Frame of a small servo, 200,000 a year. Datum: underside z 0, centre x = y = 0, y lengthwise, mm.

- Lid above z 28 (outline 41.3 × 20.7), located within 0.03. Its 1.4 screws: x ±7.5, y 0 and ±18.
- Cover below z 7.2, with a strain relief 5.6 wide at +y; 1.7 screws at x ±7.5, y ±18.
- Motor 17.1 × 18 from below at y −7.5, face z 22.4, pilot 4.4 × 1.3, two holes of 1.6 at x ±4.9; it is glued in. Its pinion, 3.5 across, reaches z 26.
- Pins of 1.5 at y −0.5 and −8.1, their tops held by the lid at z 37.9. Their gears rest at z 24.8 and 30.2; the lower, 11.65 across, drops in from above. The upper reaches down round its seat to z 26.3, with a hollow 6.6 across at the mouth.
- Bearing, bore 6, at y 10, z 28.3 to 30.8.
- Board top at z 4.1. Its trimmer faces +y at y 13, z 10.6, and takes a 2 mm screwdriver through the end wall.

At stall the pin at y −0.5 takes 90 N sideways, the bearing 65 N. One side core is allowed.

The lower seats that set the gear centres belong on one deck, so that one mould fixes them. Its lower half forms the motor's pilot, its upper half the middle pin's seat and the bearing's post, so the match of the halves counts too: pilot and pin seat must each keep to a position zone of 0.09 mm. The deck is 1.3 mm thick, its top at z 24.2. It carries the motor's 4.43 mm pilot, the seat of the middle pin and a 5.97 mm post on which the bearing slides. Pin seats are 1.485 mm, a light press.

The end pin stands almost over the motor pinion, so a 6 mm hood bridges the pinion and holds the pin. The hood is cut back to let the 11.65 mm gear pass with 0.25 mm to spare.

Two posts, 2.7 mm at the top, rise to z 32.9 at the middle screws and locate the lid as well.

Glass-filled nylon, injection moulded, gives stiff seats and takes thread-forming screws. Walls start at 1.3 mm and thicken upward with the draft. The one side core forms the screwdriver's way, which narrows from 2.6 to 2.3 mm and ends 0.5 mm before the trimmer.

The part in FreeCAD (millimetres):

```python
"""Middle case."""

import math
import FreeCAD as App
import Part
from FreeCAD import Vector

LENGTH, WIDTH, CORNER = 41.3, 20.7, 2.9
LOW_SEAM = 7.2
SEAM = 28.0
SEAM_GAP = 0.1
LID_DRAFT, CASE_DRAFT, COVER_DRAFT, CORE_DRAFT = 2.0, 0.7, 1.0, 0.6
SMALL_R = 0.2
WALL = 1.3
ROOF = 1.2
SKIRT, LIP_T, LIP_H, LIP_PLAY = 0.55, 0.85, 0.7, 0.1  # stepped lips at both seams
LEAD_IN, INSIDE_R, ROOM_R = 0.3, 0.3, 0.6
LOCATE = 0.03
PLAY = 0.2
SCREW_X, SCREW_Y = 7.5, 18.0
LID_CLEAR, MIDDLE_CLEAR, LID_PILOT, LID_PILOT_TOP, LID_PILOT_DEPTH = 1.6, 1.5, 1.15, 24.8, 4.3
COVER_CLEAR = 1.9
COVER_PILOT = 1.35
COVER_PILOT_END = 16.4
POST_R = 1.8
DOWEL_D, DOWEL_TOP, DOWEL_CORE_D = 2.7, 32.9, 1.3  # the middle screws go into two posts, which are also the lid's dowels
STAGE_1_CENTRES, STAGE_1_PINION_TIP, STAGE_1_WHEEL_TIP = 7.0, 3.5, 11.65
STAGE_2_CENTRES = 7.6
STAGE_4_CENTRES = 10.5
OUTPUT_Y = 10.0
MIDDLE_Y = OUTPUT_Y - STAGE_4_CENTRES
END_Y = MIDDLE_Y - STAGE_2_CENTRES
MOTOR_Y = MIDDLE_Y - STAGE_1_CENTRES
DECK, DECK_T = 24.2, 1.3
GEAR_GAP = 0.5
TIP_ROOM = 0.25
GEAR_1_FACE = 1.0
GEAR_2_FACE = 1.5
GEAR_1_Z = 24.8
GEAR_2_Z = GEAR_1_Z + GEAR_1_FACE + GEAR_GAP
OUTPUT_Z = GEAR_2_Z + GEAR_2_FACE + GEAR_GAP
PIN_D, MIDDLE_PIN_L, END_PIN_L, PIN_TOP, PIN_BOSS_D, PIN_PRESS = 1.5, 15, 10, 37.9, 3.4, 0.015  # pressed home in the case, and steadied by the lid
HOOD_D, HOOD_SHOULDER, HOOD_TOP, WINDOW_TOP = 6.0, 27.2, 30.2, 26.4  # carries the end pin over the motor pinion
BEARING_BORE = 6.0
BEARING_W = 2.5
SHOULDER_D = 7.2
RING_RELIEF = 0.15
MOTOR_D = 17.1
MOTOR_FACE = 22.4
MOTOR_BOSS_D = 4.4
MOTOR_HOLE_X = 4.9
MOTOR_HOLE_D = 1.6
POCKET_PLAY, POCKET_WALL, POCKET_MOUTH, POCKET_RIB_X = 0.15, 1.2, 13.0, 2.6
MOTOR_SEAT_D, PEG_H = 6.6, 0.9
PINION_Z = 24.0
BOARD_T = 1.0
BOARD_Z = 3.1
KEEPER_X = 7.0
KEEPER_Y = 13.4
KEEPER_T = 1.3
TRIMMER_Y = 10.9
TRIMMER_T = 2.6
TRIMMER_AXIS = 6.5
TRIMMER_PROUD = 0.8
TRIM_HOLE, TRIM_Z = 2.6, BOARD_Z + BOARD_T + TRIMMER_AXIS
GUIDE_BORE, GUIDE_WALL, GUIDE_Y = 2.3, 1.0, TRIMMER_Y + TRIMMER_T / 2 + TRIMMER_PROUD + 0.5  # leads a 2 mm screwdriver up to the trimmer
RELIEF_NECK = 5.6
LOW_INSET = (SEAM - SEAM_GAP - LOW_SEAM) * math.tan(math.radians(CASE_DRAFT))
RELIEF_Y = LENGTH / 2 - LOW_INSET
CORNER_SCREWS = [(x, y) for y in (SCREW_Y, -SCREW_Y) for x in (-SCREW_X, SCREW_X)]
MIDDLE_SCREWS = [(-SCREW_X, 0), (SCREW_X, 0)]


def plan_wire(corners, z):
    """The closed wire at height z round a plan of (x, y, radius) corners."""
    points = [Vector(x, y, z) for x, y, r in corners]
    bends = []
    for i, p in enumerate(points):
        r = corners[i][2]
        back = (points[i - 1] - p).normalize()
        on = (points[(i + 1) % len(points)] - p).normalize()
        half = back.getAngle(on) / 2
        middle = (back + on).normalize()
        reach = r / math.tan(half)
        bends.append((p + back * reach, p + middle * (r / math.sin(half) - r), p + on * reach))
    edges = []
    for i, (start, middle, end) in enumerate(bends):
        if corners[i][2] > 0:
            edges.append(Part.Arc(start, middle, end).toShape())
        edges.append(Part.LineSegment(end, bends[(i + 1) % len(bends)][0]).toShape())
    return Part.Wire(edges)


def drawn_in(corners, inset):
    """A counterclockwise plan of (x, y, radius) corners, drawn in by inset."""
    up = Vector(0, 0, 1)
    points = [Vector(x, y, 0) for x, y, r in corners]
    inner = []
    for i, p in enumerate(points):
        r = corners[i][2]
        n1 = up.cross(p - points[i - 1]).normalize()
        n2 = up.cross(points[(i + 1) % len(points)] - p).normalize()
        q = p + (n1 + n2) * (inset / (1 + n1.dot(n2)))
        if r > 0:
            r -= math.copysign(inset, n1.cross(n2).z)
        inner.append((q.x, q.y, r))
    return inner


def drafted(corners, z, height, angle):
    """A prism on a plan at height z, whose sides lean in by angle; it hangs down if height is negative."""
    inset = abs(height) * math.tan(math.radians(angle))
    return Part.makeLoft([plan_wire(corners, z), plan_wire(drawn_in(corners, inset), z + height)], True, True)


def rectangle(x, y, width, length, r=0):
    """The plan of a rectangle about (x, y), with corners of radius r."""
    dx, dy = width / 2, length / 2
    return [(x - dx, y - dy, r), (x + dx, y - dy, r), (x + dx, y + dy, r), (x - dx, y + dy, r)]


def outline(inset=0.0):
    """The case's plan, drawn in by inset."""
    return rectangle(0, 0, WIDTH - 2 * inset, LENGTH - 2 * inset, CORNER - inset)


def room(inset):
    """The plan of the room inside the walls, between the corner posts."""
    x1, y1 = SCREW_X - POST_R, SCREW_Y - POST_R
    x2, y2 = WIDTH / 2 - inset, LENGTH / 2 - inset
    return [(x2, -y1, ROOM_R), (x2, y1, ROOM_R), (x1, y1, POST_R),
            (x1, y2, ROOM_R), (-x1, y2, ROOM_R), (-x1, y1, POST_R),
            (-x2, y1, ROOM_R), (-x2, -y1, ROOM_R), (-x1, -y1, POST_R),
            (-x1, -y2, ROOM_R), (x1, -y2, ROOM_R), (x1, -y1, POST_R)]


def pilasters(inner_x, width):
    """The plans of two blocks about the middle screws, from inner_x into the side walls."""
    outer_x = WIDTH / 2 - SKIRT - 2 * LIP_PLAY - 0.2
    return [rectangle(side * (inner_x + outer_x) / 2, 0, outer_x - inner_x, width, INSIDE_R) for side in (-1, 1)]


def flare(height):
    """How much a radius grows over that height, at the draft of the cores."""
    return height * math.tan(math.radians(CORE_DRAFT))


def polygon(points):
    """A flat face with these corners."""
    return Part.Face(Part.makePolygon(points + points[:1]))


def turned(points, y=0.0):
    """A half section of (radius, z) points, revolved about the upright axis at y."""
    return polygon([Vector(r, y, z) for r, z in points]).revolve(Vector(0, y, 0), Vector(0, 0, 1), 360)


def socket(y, diameter, mouth, floor):
    """A seat or bore on the axis at y, with a lead-in at its mouth."""
    r, lead = diameter / 2, math.copysign(LEAD_IN, floor - mouth)
    return turned([(0, mouth), (r + LEAD_IN * 0.7, mouth), (r, mouth + lead), (r, floor), (0, floor)], y)


def edges_at(shape, z):
    """The level edges of a piece at height z."""
    return [e for e in shape.Edges if abs(e.CenterOfMass.z - z) < 0.01]


def pinion_window():
    """The pilot for the motor's boss, which goes on under the hood as the pinion's room."""
    r, room_r = (MOTOR_BOSS_D + LOCATE) / 2, STAGE_1_PINION_TIP / 2 + TIP_ROOM
    return turned([(0, MOTOR_FACE), (r + 0.2, MOTOR_FACE), (r, MOTOR_FACE + LEAD_IN), (r, PINION_Z - PLAY), (room_r + 0.05, PINION_Z),
                   (room_r, WINDOW_TOP), (0, WINDOW_TOP)], MOTOR_Y)


def trim_way():
    """The screwdriver's way to the trimmer; it narrows from the end wall to the end of its guide."""
    return Part.makeCone(GUIDE_BORE / 2, TRIM_HOLE / 2, LENGTH / 2 - GUIDE_Y + PLAY,
                         Vector(0, GUIDE_Y - PLAY, TRIM_Z), Vector(0, 1, 0))


def trim_guide():
    """A hollow fin that hangs from the deck and the end wall, round the screwdriver's way; and the room that is cored out of it from above."""
    ceiling, r, wall_y = DECK - DECK_T, TRIM_HOLE / 2 + GUIDE_WALL, LENGTH / 2 - LOW_INSET - WALL
    y, top_r = wall_y + PLAY, r + flare(ceiling - TRIM_Z)
    arc = Part.Arc(Vector(-r, y, TRIM_Z), Vector(0, y, TRIM_Z - r), Vector(r, y, TRIM_Z)).toShape()
    sides = Part.makePolygon([Vector(r, y, TRIM_Z), Vector(top_r, y, ceiling), Vector(-top_r, y, ceiling), Vector(-r, y, TRIM_Z)])
    fin = Part.Face(Part.Wire([arc] + sides.Edges)).extrude(Vector(0, GUIDE_Y - 1 - y, 0))
    # The free end leans at the draft of the cores
    reach = polygon([Vector(-WIDTH / 2, GUIDE_Y + flare(TRIM_Z - LOW_SEAM), LOW_SEAM), Vector(-WIDTH / 2, LENGTH / 2, LOW_SEAM),
                     Vector(-WIDTH / 2, LENGTH / 2, DECK), Vector(-WIDTH / 2, GUIDE_Y + flare(TRIM_Z - DECK), DECK)])
    fin = fin.common(reach.extrude(Vector(WIDTH, 0, 0)))
    plan = rectangle(0, (GUIDE_Y + GUIDE_WALL + wall_y - ROOM_R) / 2,
                     TRIM_HOLE + PLAY, wall_y - ROOM_R - GUIDE_Y - GUIDE_WALL, ROOM_R)
    return fin, drafted(plan, DECK, TRIM_Z + r - DECK, CORE_DRAFT)


shoulder, lip_top, mouth, ceiling = SEAM - SEAM_GAP, SEAM + LIP_H, LOW_SEAM - LIP_H, DECK - DECK_T
pocket_r, board_top = (MOTOR_D + POCKET_PLAY) / 2, BOARD_Z + BOARD_T
mouth_r = pocket_r + flare(ceiling - POCKET_MOUTH)
case = drafted(outline(), shoulder, LOW_SEAM - shoulder, CASE_DRAFT)

# Lips, the tray over the deck, and the two dowel posts
lid_lip = drafted(outline(SKIRT + LIP_PLAY), shoulder, lip_top - shoulder, LID_DRAFT)
lid_lip = lid_lip.makeChamfer(LEAD_IN / 2, edges_at(lid_lip, lip_top))
cover_lip = drafted(outline(LOW_INSET + SKIRT + LIP_PLAY), LOW_SEAM, -LIP_H, LID_DRAFT)
cover_lip = cover_lip.makeChamfer(LEAD_IN / 2, edges_at(cover_lip, mouth))
case = case.fuse([lid_lip, cover_lip])
tray = drafted(room(SKIRT + LIP_PLAY + LIP_T), lip_top, DECK - lip_top, COVER_DRAFT)
tray = tray.makeFillet(INSIDE_R, edges_at(tray, DECK))
case = case.cut(tray)
posts = [drafted(plan, DECK, lip_top - DECK, CORE_DRAFT) for plan in pilasters(SCREW_X, DOWEL_D - PLAY)]
for x, y in MIDDLE_SCREWS:
    post = Part.makeCone(DOWEL_D / 2 + flare(DOWEL_TOP - DECK), DOWEL_D / 2, DOWEL_TOP - DECK, Vector(x, y, DECK))
    posts.append(post.makeChamfer(SMALL_R, edges_at(post, DOWEL_TOP)))
case = case.fuse(posts)

# Room for motor and board, with the motor's pocket and its seat
hollow = drafted(room(LOW_INSET + WALL), mouth, ceiling - mouth, CORE_DRAFT)
hollow = hollow.makeFillet(INSIDE_R, edges_at(hollow, ceiling))
flat = pocket_r + POCKET_WALL
half_side = flat * math.tan(math.radians(22.5))
pocket_end = MOTOR_Y - pocket_r / 2
rib_l = LENGTH / 2 + MOTOR_Y - pocket_r + 1
pocket = [[(-flat, pocket_end, 0), (flat, pocket_end, 0), (flat, MOTOR_Y + half_side, 0),
           (half_side, MOTOR_Y + flat, 0), (-half_side, MOTOR_Y + flat, 0), (-flat, MOTOR_Y + half_side, 0)]]
pocket += [rectangle(x, (rib_l - LENGTH) / 2, POCKET_WALL, rib_l) for x in (-POCKET_RIB_X, POCKET_RIB_X)]
pocket_lead = Part.makeCone(mouth_r + LEAD_IN, pocket_r, 3 * LEAD_IN, Vector(0, MOTOR_Y, POCKET_MOUTH))
hollow = hollow.cut([drafted(plan, ceiling, POCKET_MOUTH - ceiling, CORE_DRAFT).cut(pocket_lead) for plan in pocket])
hollow = hollow.fuse(Part.makeCone(mouth_r, pocket_r, ceiling - POCKET_MOUTH, Vector(0, MOTOR_Y, POCKET_MOUTH)))
seat_h, slot_r = ceiling - MOTOR_FACE, (MOTOR_HOLE_D + 0.2) / 2
hollow = hollow.cut([
    Part.makeCylinder(MOTOR_SEAT_D / 2, seat_h, Vector(0, MOTOR_Y, MOTOR_FACE)),
    Part.makeBox(2 * MOTOR_HOLE_X, 2 * slot_r, seat_h, Vector(-MOTOR_HOLE_X, MOTOR_Y - slot_r, MOTOR_FACE)),
    Part.makeCylinder(slot_r, seat_h, Vector(-MOTOR_HOLE_X, MOTOR_Y, MOTOR_FACE)),
    Part.makeCylinder(slot_r, seat_h, Vector(MOTOR_HOLE_X, MOTOR_Y, MOTOR_FACE)),
    Part.makeCylinder(PIN_BOSS_D / 2 + PLAY, seat_h, Vector(0, MIDDLE_Y, MOTOR_FACE)),
])
case = case.cut(hollow)
case = case.fuse([Part.makeCone((MOTOR_HOLE_D - PLAY - LEAD_IN) / 2, (MOTOR_HOLE_D - PLAY) / 2, PEG_H, Vector(x, MOTOR_Y, MOTOR_FACE - PEG_H))
                  for x in (-MOTOR_HOLE_X, MOTOR_HOLE_X)])  # pegs that clock the motor

# The board's keepers: ribs on the side walls, which step back and taper where they reach into the cover
wall_x = WIDTH / 2 - LOW_INSET - WALL
keeper_l = wall_x + WALL / 3 - KEEPER_X
keeper = drafted(rectangle(KEEPER_X + keeper_l / 2, KEEPER_Y, keeper_l, KEEPER_T), ceiling, board_top - ceiling, CORE_DRAFT)
step = polygon([Vector(wall_x - 2 * LEAD_IN, 0, board_top), Vector(WIDTH / 2, 0, board_top),
                Vector(WIDTH / 2, 0, mouth), Vector(wall_x - LEAD_IN, 0, mouth)])
keeper = keeper.cut(step.extrude(Vector(0, LENGTH / 2, 0)))
case = case.fuse([keeper, keeper.mirror(Vector(0, 0, 0), Vector(1, 0, 0))])

# On the deck: the post on which the lower bearing slides, and the middle pin's boss
shoulder_r, post_r, post_top = SHOULDER_D / 2, (BEARING_BORE - LOCATE) / 2, OUTPUT_Z + BEARING_W - RING_RELIEF
case = case.fuse(turned([(0, DECK), (shoulder_r + 0.1, DECK), (shoulder_r, OUTPUT_Z), (post_r, OUTPUT_Z), (post_r, post_top - LEAD_IN),
                         (post_r - LEAD_IN, post_top), (0, post_top)], OUTPUT_Y))
case = case.cut(turned([(0, ceiling), (shoulder_r - 1.1, ceiling), (post_r - WALL, post_top - ROOF), (0, post_top - ROOF)], OUTPUT_Y))
case = case.fuse(Part.makeCylinder(PIN_BOSS_D / 2, GEAR_1_Z - DECK, Vector(0, MIDDLE_Y, DECK)))

# The hood with the end pin's boss, cut back to let the first gear down its pin; tight seats for both pins
way_r = STAGE_1_WHEEL_TIP / 2 + TIP_ROOM
hood = turned([(0, DECK), (HOOD_D / 2, DECK), (HOOD_D / 2 - 0.1, HOOD_SHOULDER), (PIN_BOSS_D / 2 + 0.2, HOOD_SHOULDER + 0.6),
               (PIN_BOSS_D / 2, HOOD_TOP), (0, HOOD_TOP)], END_Y)
hood = hood.cut(Part.makeCone(way_r, way_r + flare(HOOD_TOP - DECK), HOOD_TOP - DECK, Vector(0, MIDDLE_Y, DECK)))
case = case.fuse(hood)
case = case.cut(pinion_window())
case = case.cut(socket(MIDDLE_Y, PIN_D - PIN_PRESS, GEAR_1_Z, PIN_TOP - MIDDLE_PIN_L))
case = case.cut(socket(END_Y, PIN_D - PIN_PRESS, HOOD_TOP, PIN_TOP - END_PIN_L))

# Pilots for the thread-forming screws; the dowel posts are cored from below
case = case.cut([Part.makeCylinder(LID_CLEAR / 2, lip_top - LID_PILOT_TOP, Vector(x, y, LID_PILOT_TOP)) for x, y in CORNER_SCREWS])
pilots = [(x, y, LID_PILOT_TOP) for x, y in CORNER_SCREWS] + [(x, y, DOWEL_TOP) for x, y in MIDDLE_SCREWS]
case = case.cut([Part.makeCylinder(LID_PILOT / 2, LID_PILOT_DEPTH, Vector(x, y, z - LID_PILOT_DEPTH)) for x, y, z in pilots])
case = case.cut([Part.makeCone(LID_PILOT / 2, MIDDLE_CLEAR / 2, LEAD_IN, Vector(x, y, z - LEAD_IN)) for x, y, z in pilots])
case = case.cut([Part.makeCone(DOWEL_CORE_D / 2, LID_PILOT / 2, DOWEL_TOP - LID_PILOT_DEPTH - ROOF - ceiling, Vector(x, y, ceiling))
                 for x, y in MIDDLE_SCREWS])
case = case.cut([Part.makeCone(COVER_PILOT / 2 + 0.02, COVER_PILOT / 2 - 0.08, COVER_PILOT_END - mouth, Vector(x, y, mouth))
                 for x, y in CORNER_SCREWS])
case = case.cut([Part.makeCone(COVER_CLEAR / 2, COVER_PILOT / 2, LEAD_IN, Vector(x, y, mouth)) for x, y in CORNER_SCREWS])

# The lip stops at the strain relief; above it a guide leads the screwdriver to the trimmer
case = case.cut(Part.makeBox(RELIEF_NECK, 2 * WALL, LIP_H, Vector(-RELIEF_NECK / 2, RELIEF_Y - 1.5 * WALL, mouth)))
fin, fin_room = trim_guide()
case = case.fuse(fin)
case = case.cut([fin_room, trim_way()])

result = case.removeSplitter()
Part.show(result)
```
